A blue status light has to show through the nose of an underwater robot. Take the nose's smooth outer surface at the slot's centre, before any scoop, as datum.

1. The slot is 52 x 7 mm with 2 mm corners, in a wall 3.65 mm thick that leans back by about 11 degrees. At the centre its inner face lies 3.7 mm behind the datum. A shallow scoop round the slot takes up to 1.5 mm off the outside.
2. The window goes in from inside and is glued there.
3. A potted light bar, 46 x 3.2 x 6.1 mm, is glued into it from behind. The bar is waterproof by itself.
4. It must be clear and withstand knocks against pool walls.
5. 30,000 a year are needed.

Polycarbonate is clear and tough, and a straight-pull mould makes the whole shape.

The body is 51.8 x 6.8 mm, which leaves 0.1 mm a side in the slot. Behind it a flange of 61.8 x 11 mm gives the glue a land all round and stops the window from being pushed out through the nose. The flange's front stands 4.8 mm behind the datum. The leaning wall reaches that depth at the flange's upper edge, so it touches there and glue fills the wedge below, up to about 2 mm.

From behind, a recess of 47.8 x 3.6 mm locates the light bar with 0.9 mm at each end and 0.2 mm above and below. It leaves 1.8 mm of clear wall in front of the light.

The model, in FreeCAD:

```python
"""Light window, built where it sits in the robot: x across, y to the rear, z up from the floor, y = 0 at the front axle.

Depths count from face, on the nose's design surface; the moulded outer surface, the brief's datum, lies 0.36 mm ahead of it.
"""

import math
import FreeCAD as App
import Part
from FreeCAD import Vector

DRAFT = 0.7
RISE, BAND_Z, WIDEST_Y = math.tan(math.radians(16)), 154, 100
SKIN = [(-95, -58, 358, 186, 3.3, 4.6, 0.07), (-40, -48, 346, 182, 3.5, 4.5, 0.10), (0, -40, 335, 177, 3.6, 4.4, 0.14),
        (27, -34, 315, 166, 3.7, 4.2, 0.16), (54, -28, 289, 155, 3.7, 4.0, 0.16), (90, -23, 249, 149, 3.5, 3.9, 0.15),
        (155, -20, 185, 141, 3.0, 3.8, 0.13)]
WINDOW_Z, WINDOW_SIZE = 112, (52, 7)


def lean(length, draft=DRAFT):
    return abs(length) * math.tan(math.radians(draft))


def outline(y, half_u, half_v, r, inset=0.0):
    """A closed wire round the window's centre, with corner radius r, set in by inset."""
    u, v, r = half_u - r, half_v - r, r - inset
    corners = []
    for su, sv, start in [(1, 1, 0), (-1, 1, 90), (-1, -1, 180), (1, -1, 270)]:
        angles = [math.radians(start + turn) for turn in (0, 45, 90)]
        corners.append([Vector(su * u + r * math.cos(a), y, WINDOW_Z + sv * v + r * math.sin(a)) for a in angles])
    edges = []
    for run, following in zip(corners, corners[1:] + corners[:1]):
        edges.append(Part.Arc(*run).toShape())
        edges.append(Part.LineSegment(run[-1], following[0]).toShape())
    return Part.Wire(edges)


def prism(root, end, half_u, half_v, r, draft=DRAFT):
    """An outline extruded from root to end, narrowing by the draft."""
    first = outline(root, half_u, half_v, r)
    if not draft:
        return Part.Face(first).extrude(Vector(0, end - root, 0))
    return Part.makeLoft([first, outline(end, half_u, half_v, r, lean(end - root, draft))], True, True)


def blend(rows, at):
    """The row at a place between the given ones, on curves that never overshoot them."""
    rates = [[(v - u) / (b[0] - a[0]) for u, v in zip(a[1:], b[1:])] for a, b in zip(rows, rows[1:])]
    slopes = [rates[0], *([2 * p * q / (p + q) if p * q > 0 else 0 for p, q in zip(a, b)] for a, b in zip(rates, rates[1:])), rates[-1]]
    k = max(min(sum(row[0] <= at for row in rows) - 1, len(rows) - 2), 0)
    h = rows[k + 1][0] - rows[k][0]
    t = (at - rows[k][0]) / h
    return [(1 + 2 * t) * (1 - t) ** 2 * a + t * (1 - t) ** 2 * h * p + t * t * (3 - 2 * t) * b + t * t * (t - 1) * h * q
            for a, b, p, q in zip(rows[k][1:], rows[k + 1][1:], slopes[k], slopes[k + 1])]


def level(y, height=0.0):
    """The point (y, z) of a section plane."""
    return y, BAND_Z + height + RISE * y


def nose_y(x, z):
    """Where the front of the skin lies."""
    y = -40
    for _ in range(6):
        front, _, half, n, *_ = blend(SKIN, z - level(y)[1])
        y = WIDEST_Y - (WIDEST_Y - front) * (1 - abs(x / half) ** n) ** (1 / n)
    return y


def make_light_window():
    face = nose_y(0, WINDOW_Z)
    half, high = WINDOW_SIZE[0] / 2 - 0.1, WINDOW_SIZE[1] / 2 - 0.1
    window = prism(face + 6.5, face + 4.4, half + 5, high + 2.1, 2, 0)
    window = window.fuse(prism(face + 4.4, face + 0.6, half, high, 1.9)).removeSplitter()
    window = window.cut(prism(face + 6.5, face + 2.4, half - 2, high - 1.6, 1))
    return window.removeSplitter()


result = make_light_window()
Part.show(result)
```
